Each finger of a robot hand swings on one pivot at the knuckle, and we want that pivot to come out with a hand tool from the thumb's side. There are four in a hand, so 800 a year.

Datum: the finger's outer face on the thumb's side; measure inward. The finger's near cheek runs from 0 to 3.3 mm and its far cheek from 13.7 to 17. Between them is the knuckle block, with two lined bushes of 3.03 mm bore, each 3 mm long, one close to either cheek. The holes in both cheeks can be drilled to suit your pivot. Nothing may stand out of either face, because the fingers lie close together. To change a pivot, the finger is first taken off the hand with its knuckle block, so the tool has room.

In the worst grip, with the finger bent, the drive and the link together load the pivot across with about 700 N. The finger swings through 90°. The room is dry.

A head may not stand out, and a sunk one would take bearing length from the near cheek, so this is a headless pin 17 mm long, flush at both ends. A slot 0.5 wide and 0.9 deep turns it.

The load decides where the thread goes. The 2.98 mm shank runs through both bushes and 1.5 mm on into a reamed seat in the far cheek, so full metal bears on both sides. Each end takes 350 N. The longer lever, 3.2 mm from a bush's middle to the near cheek's, gives 1,120 N mm, or 430 MPa. Bar of 420 bought tempered, with a yield of 500, carries that without heat treatment after turning.

Only past the seat does the pin step down, first to a 1.6 mm neck and then to 0.9 mm of M2 x 0.25. That thread carries no grip load and just keeps the pin in. Nothing clamps it, so the swinging finger could wind it out: set the pin flush, with a low-strength thread lock on the M2 thread that a screwdriver still undoes. A 0.15 mm chamfer on the shank's shoulder leads it into the bushes and the seat.

CAD program (FreeCAD, mm):

```python
"""Knuckle screw. Its slotted end is at z = 0, on the finger's outer face on the thumb's side; inward is -z."""

import FreeCAD as App
import Part
from FreeCAD import Vector

PIVOT_D = 3
SHANK_D, DRIVER_SLOT = PIVOT_D - 0.02, (0.5, 0.9)
PIVOT_SEAT, PIVOT_THREAD, PIVOT_RELIEF = 1.5, (2, 0.25), (1.6, 0.9)  # in a finger's far cheek: the full shank's reamed seat, and beyond it a smaller thread
SHANK_LEAD_IN = 0.15
BUSH_PROUD = 0.15  # the bushes take a joint's side thrust, so that no aluminium rubs
TONGUE_W = 10
FORK_PLAY = BUSH_PROUD + 0.05
FORK_W = TONGUE_W + 2 * FORK_PLAY
ROOT_W = 17


def driver_slot():
    wide, deep = DRIVER_SLOT
    return Part.makeBox(wide, 6, deep, Vector(-wide / 2, -3, -deep))


def pivot_ends(width):
    """Shoulder and tip of a pivot screw, along its z, in a finger of that width."""
    return -(width + FORK_W) / 2 - PIVOT_SEAT, -(width + ROOT_W) / 2


width = ROOT_W

(d, pitch), (neck, relief), (shoulder, tip) = PIVOT_THREAD, PIVOT_RELIEF, pivot_ends(width)
shank = Part.makeCylinder(SHANK_D / 2, -shoulder - SHANK_LEAD_IN, Vector(0, 0, shoulder + SHANK_LEAD_IN))
lead_in = Part.makeCone(SHANK_D / 2 - SHANK_LEAD_IN, SHANK_D / 2, SHANK_LEAD_IN, Vector(0, 0, shoulder))
undercut = Part.makeCylinder(neck / 2, relief, Vector(0, 0, shoulder - relief))
thread = Part.makeCylinder(d / 2, shoulder - relief - tip - pitch / 2, Vector(0, 0, tip + pitch / 2))
point = Part.makeCone((d - pitch) / 2, d / 2, pitch / 2, Vector(0, 0, tip))

screw = shank.multiFuse([lead_in, undercut, thread, point]).removeSplitter()
screw = screw.cut(driver_slot())

result = screw
Part.show(result)
```
